A worm wheel's shaft leaves its housing through this cover, which also carries a sensor unit. Origin on the shaft, at the housing's top face; z outward.

- Housing: 23.5 mm in radius, with a 32 mm pocket. Parts in the pocket leave 3.2 mm free below the face. Three M3 threads on a 39 mm circle, one at +y.
- Bearing 8 x 16 x 5 on the shaft, its outer end at z = 4. It must be held both ways. A 10.4 mm hub turns through below it.
- Radial load: 230 N when the wheel's clutch slips.
- A spring's 1.1 mm leg stands up at (1.65, 14.25) and pulls with 0.13 N m.
- The sensor unit stands on two M3 screws at (±20, 30). Its potentiometer's leads come down near x = 0, bow out to about y = 56 at z = 22, and need guarding from knocks. One optical switch's leads, a 3 mm bundle, pass the cover near (27, 33), and the other's, a like bundle, near (-8, 35).
- At one end of its swing, a fixed post comes to (-26, 40).
- 100 a year.

The 230 N comes from the wheel's teeth and pushes sideways, so the cover must be centred by more than its screws. A spigot of 31.96 mm, 3 mm deep, fits the housing's pocket and takes it. The part is milled from 6061-T6 plate, spigot first; the bearing's seat is then bored with the spigot held in soft jaws.

Plate and spigot together are 7 mm. The 5 mm bearing sinks flush and leaves a 2 mm lip under it, whose 13 mm bore clears the hub. Two M3 threads, 11 mm either side of the shaft, take washers that keep the ring from coming out.

Two ears, 4 mm thick, reach out to y = 58. They carry the sensor unit's screws, and the potentiometer's leads pass through the 22.6 mm gap between them, guarded on both sides. Higher up, these leads bow out to about y = 56. Ears that ended at y = 51.5 would leave them standing out by about 4 mm, where a wall or a bench would meet them first, so both ears end 2 mm past them. The ears' outer corners are cut back by 11 mm, so that the post can be slid in past the left one. The left ear ends at x = -24.5, clear of the post, and the right one at x = 24.5, 1 mm clear of the one switch's leads. The other switch's leads pass through the gap.

A blind 1.2 mm hole in the spigot holds the spring's leg. The three cover screws are countersunk.

The part in build123d (millimetres):

```python
"""Housing cover. Its two ears carry the sensor unit and guard the potentiometer's leads."""

from dataclasses import dataclass
from math import cos, radians, sin, tan
from build123d import *

PITCH = {2: 0.4, 2.5: 0.45, 3: 0.5, 4: 0.7, 5: 0.8}
CLEAR = {2: 2.4, 2.5: 2.9, 3: 3.4, 4: 4.5, 5: 5.5}
SUNK_HEAD = {3: (6.72, 2), 4: (8.96, 2.5)}  # ISO 10642: head, key
LEAD_IN = 0.3
SLIP = 0.02
RING_PRESS = 0.015
B688 = (8, 16, 5)
LINK_ANGLE, SKEW = 197.5, 17.5
REACH_SPRING = (1.1, 28.5, 6.5, 1.2, 150)
SPRING_BEND = 1.5
SPRING_LEG = 2
SPRING_PLAY = 0.1
RETAINER_GAP = 3  # from a bearing's outside to the screws that keep it in
HOUSING_R = 23.5
WHEEL_POCKET = (32, 23)
COVER_T, COVER_SPIGOT, COVER_PCD = 4, 3, 39
# The ears end 2 mm past the potentiometer's leads; their chamfer leaves room to slide the fixed post in
EAR_OUTER, EAR_INNER, EAR_TOP, EAR_CHAMFER, EAR_ROOT = 24.5, 11.3, 58, 11, 26
GEAR_MODULE = 0.4
GEAR_TEETH = 98
PINION_TEETH = 52
SPACER_X = 20


def polar(r, angle, x=0, y=0):
    return x + r * cos(radians(angle)), y + r * sin(radians(angle))


POT_Y = GEAR_MODULE * (GEAR_TEETH + PINION_TEETH) / 2
UP = (0, 0, 1)
DOWN = (0, 0, -1)


@dataclass
class Holes:
    """Like holes in one face. way points out of it, at lists the mouths, mouth is the countersink's diameter."""

    kind: str  # drill, tap, ream, flat (a counterbore) or seat (flat-bottomed and bored)
    way: tuple
    at: list
    d: float
    depth: float
    through: bool = False
    mouth: float = 0
    fine: float = 0

    @property
    def pitch(self):
        return self.fine or PITCH[self.d]

    @property
    def pilot(self):
        """Diameter and full depth of the drill that goes first."""
        if self.kind == "tap":
            return round(self.d - self.pitch, 2), self.depth + 3 * self.pitch
        if self.kind == "ream":
            return round(self.d - 0.2, 1), self.depth + 1
        return self.d, self.depth

    @property
    def countersink(self):
        return self.mouth or (self.d + 2 * LEAD_IN if self.kind in ("ream", "seat") else 0)

    def places(self, lift=0):
        return [Plane(Vector(p) + Vector(self.way) * lift, z_dir=self.way).location for p in self.at]


def at_z(z, points):
    return [(x, y, z) for x, y in points]


def both_sides(point):
    return [(-point[0], point[1]), point]


def mirrored(right_half):
    """A whole outline from its right half, which runs upward."""
    return [*right_half, *[(-p[0], *p[1:]) for p in reversed(right_half)]]


def ring_of(count, r, first, x=0, y=0):
    return [polar(r, first + 360 * k / count, x, y) for k in range(count)]


def spacer_points(angle, x=0, y=0):
    return [tuple(Vector(turned(p, angle)) + Vector(x, y))[:2] for p in both_sides((SPACER_X, POT_Y))]


def turned(point, angle):
    return tuple(Vector(point).rotate(Axis.Z, angle))[:2]


def spring_leg(spring, angle, end):
    """Where the upright leg of a spring stands, if its coils begin at angle. end: 0 the lower, 1 the upper."""
    wire, d, coils = spring[:3]
    return turned((d / 2, (1 - 2 * end) * SPRING_BEND * wire), angle - 360 * coils * end)


def leg_hole(spring, way, mouth):
    wire = spring[0]
    return Holes("drill", way, [mouth], wire + SPRING_PLAY, round(wire + SPRING_LEG + 0.5, 1), mouth=round(2.2 * wire, 1))


REACH_SPRING_ANGLE = LINK_ANGLE + 90 - SKEW
COVER_POINTS = ring_of(3, COVER_PCD / 2, 90)
COVER_HOLES = {
    "bearing lip": Holes("flat", UP, [(0, 0, COVER_T)], 13, COVER_T + COVER_SPIGOT, True),
    "bearing": Holes("seat", UP, [(0, 0, COVER_T)], B688[1] - RING_PRESS, B688[2]),
    "screws": Holes("drill", UP, at_z(COVER_T, COVER_POINTS), CLEAR[3], COVER_T, True, SUNK_HEAD[3][0]),
    "retainer screws": Holes("tap", UP, at_z(COVER_T, ring_of(2, B688[1] / 2 + RETAINER_GAP, 0)), 3, COVER_T + COVER_SPIGOT, True),
    "carrier screws": Holes("tap", UP, at_z(COVER_T, spacer_points(0)), 3, COVER_T, True),
    "spring leg": leg_hole(REACH_SPRING, DOWN, (*spring_leg(REACH_SPRING, REACH_SPRING_ANGLE, 1), -COVER_SPIGOT)),
}


def outline(*corners):
    """A polygon through (x, y) corners; a third number rounds that corner."""
    with BuildSketch() as sketch:
        with BuildLine():
            Polyline([c[:2] for c in corners], close=True)
        make_face()
        for x, y, r in (c for c in corners if len(c) == 3):
            fillet(sketch.vertices().sort_by_distance((x, y, 0))[0], r)
    return sketch.sketch


def drill(table):
    """Cuts each group of holes. Threads stand at their major diameter, and blind holes end in the drill's point."""
    for holes in table.values():
        r, sink, (pilot, deep) = holes.d / 2, holes.countersink / 2, holes.pilot
        side = [(sink, 0), (r, r - sink)] if sink else [(r, 0)]
        side.append((r, -holes.depth))
        if holes.through or holes.kind in ("flat", "seat"):
            side.append((0, -holes.depth))
        else:
            side += [(pilot / 2, -holes.depth), (pilot / 2, -deep)] if pilot < holes.d else []
            side.append((0, -deep - pilot / 2 / tan(radians(59))))
        with BuildPart() as tool:
            revolve(Plane.XZ * outline((0, 0), *side), Axis.Z)
        with Locations(holes.places()):
            add(tool.part, mode=Mode.SUBTRACT)


def disc(d, z0, z1, mode=Mode.ADD, at=(0, 0)):
    with Locations((*at, z0)):
        Cylinder(d / 2, z1 - z0, align=(Align.CENTER, Align.CENTER, Align.MIN), mode=mode)


def cover_outline():
    with BuildSketch() as sketch:
        Circle(HOUSING_R)
        add(outline(*mirrored([(HOUSING_R, 0), (EAR_OUTER, EAR_ROOT), (EAR_OUTER, EAR_TOP - EAR_CHAMFER), (EAR_OUTER - EAR_CHAMFER, EAR_TOP), (EAR_INNER, EAR_TOP), (EAR_INNER, EAR_ROOT, 4.5)])))
    return sketch.sketch


with BuildPart() as part:
    extrude(cover_outline(), COVER_T, dir=UP)
    disc(WHEEL_POCKET[0] - 2 * SLIP, -COVER_SPIGOT, 0)
    chamfer(part.edges().sort_by(Axis.Z)[0], LEAD_IN)
    drill(COVER_HOLES)

result = part.part
```
